Three identical posts stand in each bicycle shifter, 900,000 a year: one pivots a holding pawl, one is a stop, one pivots a catch. Heights are measured down from the underside of a 2.5 mm steel plate with a 3.2 mm hole, in which the post is fixed for good; at most 1 mm may stand out above that plate. The 2 mm pawl lies from 8.5 to 10.5 mm, a second fixed plate from 10.7 to 12.7 mm, and beyond it the lever from 13.4 or the catch from 12.9 to 15.4 mm. All have 3.2 mm holes, except the lever and, in the pawl's layer, the spool's ratchet plate, which strike the stop post from the side. The pawl pushes with 305 N, the lever with 230 N, the ratchet plate with 233 N. Small torsion springs, at least 4.8 mm inside, sit round the post above the pawl.

Hard stops and pivots call for case-hardened 16MnCr5, cold-headed and ground. The tail stays soft and is riveted over the plate: a head of 4.6 mm, 0.8 mm high.

A 4.4 mm collar runs down 8.3 mm and ends 0.2 mm short of the pawl, so it keeps the pawl in its layer and fits inside the springs. Below it a 3.05 mm journal gives 0.15 mm of play in the 3.2 mm holes and runs on to 15.4 mm, level with the far side of lever and catch.

If the upper plate alone held the post, 305 N at 9.5 mm would bend the 3.2 mm neck to about 900 MPa. So the journal passes through the second plate, with 0.075 mm of play on each side. As 305 N springs the post only about 0.03 mm there, the soft neck yields first, and the post leans by about 0.3° until that plate's far edge holds it. This may loosen the rivet. Head and collar still keep the post in the upper plate, but it is then no longer fixed for good: as drawn, the post misses that need. From then on the journal's bending under the pawl is at most about 260 MPa, even if the neck no longer resists bending. The lever's 230 N acts 1.7 mm beyond that plate: 140 MPa.

So the neck must be hardened too and ground for a press fit in a reamed hole, with only the end above the plate left soft for the head. Even with no help from the second plate, the lever's 230 N at 14.4 mm, the worst case, then bends the neck to about 1030 MPa at its skin, which a hardened case bears.

The model, in CadQuery:

```python
"""Post, modelled upside down: z = 0 is the underside of the upper plate, and +z points down in the shifter."""

import cadquery as cq

SEAM, END_PLAY, RUN_PLAY = 29.5, 0.2, 0.15
SHEET = 2
THICK_SHEET = 2.5
BASE_Z, SPOOL_Z, PAWL_Z = 38, SEAM, SEAM - SHEET
LOWER_TOP = PAWL_Z - END_PLAY
LOWER_Z = LOWER_TOP - SHEET
SHIM_T = 0.5
ARM_Z = LOWER_Z - SHIM_T - END_PLAY - SHEET
PIN_HOLE = 3.2
COLLAR_D = 4.4
RIVET_HEAD_D = 4.6
RIVET_HEAD_H = 0.8
JOURNAL = PIN_HOLE - RUN_PLAY
POST = THICK_SHEET, COLLAR_D, BASE_Z - SPOOL_Z - END_PLAY, BASE_Z - ARM_Z


def turned(*profile):
    """A solid about z through (radius, z), closed on the axis."""
    return (
        cq.Workplane("XZ")
        .polyline([(0, profile[0][1]), *profile, (0, profile[-1][1])])
        .close()
        .revolve(360, (0, 0), (0, 1))
    )


def rivet(t):
    """A pin's tail, as it is set behind a sheet of that thickness."""
    return [(RIVET_HEAD_D / 2 - 0.5, -t - RIVET_HEAD_H), (RIVET_HEAD_D / 2, -t), (PIN_HOLE / 2, -t), (PIN_HOLE / 2, 0)]


def pin_profile(d, collar, length):
    """A pin from its shoulder at z = 0: collar, then journal."""
    return [(d / 2, 0), (d / 2, collar), (JOURNAL / 2, collar), (JOURNAL / 2, length - 0.3), (JOURNAL / 2 - 0.3, length)]


result = turned(*rivet(POST[0]), *pin_profile(*POST[1:]))
```
